- The front half of a cuff on the right thigh. Straps pull it back against the leg when an exoskeleton extends the hip.
- Datum: the cuff's middle height, and the axis of the thigh's front curve.
- The thigh, with 6 mm of padding, is a cone that widens upward by 5.5° a side, with a radius of 68 mm at the datum.
- Straps: four webbing tabs, each on two 4 mm rivets 13 mm apart. Measured from straight ahead, they sit near 46° and 57° on the outer side, and near 26° and 37° on the inner. One row is about 31 mm above the datum, the other 30 mm below.
- Load: 145 N rearward, shared by the tabs.
- Groin: at the inner flank, nothing higher than 70 mm. At the outer flank the limit is 90 mm.
- It should give a little with the muscle. Ten a year.

A shell that is drawn hot over a model of the thigh follows the leg, and at ten a year the model is the only tool. Polypropylene 2 mm thick bends with the muscle and doesn't crack at rivet holes.

The shell is 144 mm high in the middle, to spread the 145 N. Its top edge slopes by 6°: it reaches 80 mm at the outer flank but only 64 mm at the inner one, clear of the groin. Across the flanks it measures about 154 mm at the top and 126 mm at the bottom.

The flanks run 12 mm behind the curve's axis and open by 3° a side, so that the shell comes off its model. The corners are rounded to 18 mm, except the top outer one at 6 mm. The outline is routed, and the eight 4.1 mm rivet holes are drilled in a jig, square to the cone.

The model, in CadQuery:

```python
"""Right front shell."""

import math
import cadquery as cq

RIVET_HOLE = 4.1
CUFF_R, CUFF_TAPER, CUFF_DRAFT = 70, 5.5, 3
SHELL_T = 2.5
CUFF_T = 2
FRONT_H, FRONT_REACH, FRONT_RISE = 144, 12, 6  # the upper edge rises toward the outside
WEB_T = 1.5
STRAP_Z = {"Upper": 29, "Lower": -32}
TAB_FROM = {"outer": 42, "inner": 22}  # degrees from the front of the cuff
TAB_LIFT = {"outer": 0, "inner": 0.4}  # the long tab stands off the cone
STRAP_RIVETS = (7, 20)
FLANKS = {"outer": 1, "inner": -1}


def polar(r, angle, x=0):
    return (x + r * math.cos(math.radians(angle)), r * math.sin(math.radians(angle)))


def cuff_radius(z):
    return CUFF_R + z * math.tan(math.radians(CUFF_TAPER))


def thigh_form(inset, low, high, reach):
    """The solid that a thigh shell wraps: a cone about Z that looks toward -Y, with drafted flanks that run back to y = reach."""
    sections = []
    for z in (low, high):
        r = cuff_radius(z) - inset
        x, y = polar(r, -CUFF_DRAFT)
        end = x + (reach - y) * math.tan(math.radians(CUFF_DRAFT))
        cut = (
            cq.Workplane("XY", origin=(0, 0, z))
            .moveTo(-x, y)
            .threePointArc((0, -r), (x, y))
            .lineTo(end, reach)
            .lineTo(-end, reach)
            .close()
        )
        sections.append(cut.val())
    return cq.Workplane(obj=cq.Solid.makeLoft(sections, True))


def strap_radius(level):
    return cuff_radius(STRAP_Z[level]) + WEB_T / 2


def on_cone(x, y, z):
    """The place on a thigh shell's outside that lies under a point of its strap, in the shell's frame; Z is square to the cone."""
    turn = cq.Location((0, 0, 0), (0, 0, 1), math.degrees(math.atan2(x, -y)))
    return turn * cq.Location((0, -cuff_radius(z), z), (1, 0, 0), 90 + CUFF_TAPER)


def front_rivet(level, flank, distance):
    """The place of a rivet that far along a tab, which lies in a plane square to the cone's flank."""
    r, z = cuff_radius(STRAP_Z[level]), STRAP_Z[level]
    start = math.radians(TAB_FROM[flank])
    angle = start + (distance - 2) / strap_radius(level)
    x = TAB_LIFT[flank] * math.sin(start) + r * math.sin(angle)
    y = -TAB_LIFT[flank] * math.cos(start) - r * math.cos(angle)
    tilt = math.radians(CUFF_TAPER)
    return on_cone(FLANKS[flank] * (r + (x - r) * math.cos(tilt)), y, z - (x - r) * math.sin(tilt))


FRONT_HOLES = [front_rivet(level, flank, s) for level in STRAP_Z for flank in FLANKS for s in STRAP_RIVETS]
FRONT_LIFT = cuff_radius(FRONT_H / 2) * math.tan(math.radians(FRONT_RISE))
FRONT_CORNERS = {flank: [(-FRONT_H / 2 - 0.5, 18), (FRONT_H / 2 + flank * FRONT_LIFT + 1, radius)] for flank, radius in ((1, 6), (-1, 18))}  # height, radius


def front_corners(flank):
    """What is cut from a flank's corners, seen along x."""
    (low, low_r), (high, high_r) = FRONT_CORNERS[flank]
    edge = FRONT_REACH + 0.5
    front, back = FRONT_REACH - CUFF_R / 2, FRONT_REACH + CUFF_R / 2
    return (
        cq.Workplane("YZ")
        .moveTo(front, low)
        .lineTo(edge - low_r, low)
        .tangentArcPoint((low_r, low_r))
        .lineTo(edge, high - high_r)
        .tangentArcPoint((-high_r, high_r))
        .lineTo(front, high)
        .lineTo(front, FRONT_H)
        .lineTo(back, FRONT_H)
        .lineTo(back, -FRONT_H)
        .lineTo(front, -FRONT_H)
        .close()
        .extrude(flank * 2 * CUFF_R)
    )


def front_blank():
    shell = thigh_form(0, -FRONT_H / 2, FRONT_H, FRONT_REACH).cut(
        thigh_form(CUFF_T, -FRONT_H, FRONT_H + 1, FRONT_REACH + 1)
    )
    half = 2 * CUFF_R
    rise = half * math.tan(math.radians(FRONT_RISE))
    above = (
        cq.Workplane("XZ")
        .polyline([(-half, FRONT_H / 2 - rise), (half, FRONT_H / 2 + rise), (half, 2 * FRONT_H), (-half, 2 * FRONT_H)])
        .close()
        .extrude(half, both=True)
    )
    return shell.cut(above)


def front_shell():
    shell = front_blank()
    for flank in FRONT_CORNERS:
        shell = shell.cut(front_corners(flank))
    for place in FRONT_HOLES:
        shell = shell.cut(
            cq.Workplane(cq.Plane(place)).workplane(offset=1).circle(RIVET_HOLE / 2).extrude(-2 * SHELL_T)
        )
    return shell


result = front_shell().mirror("YZ")
```
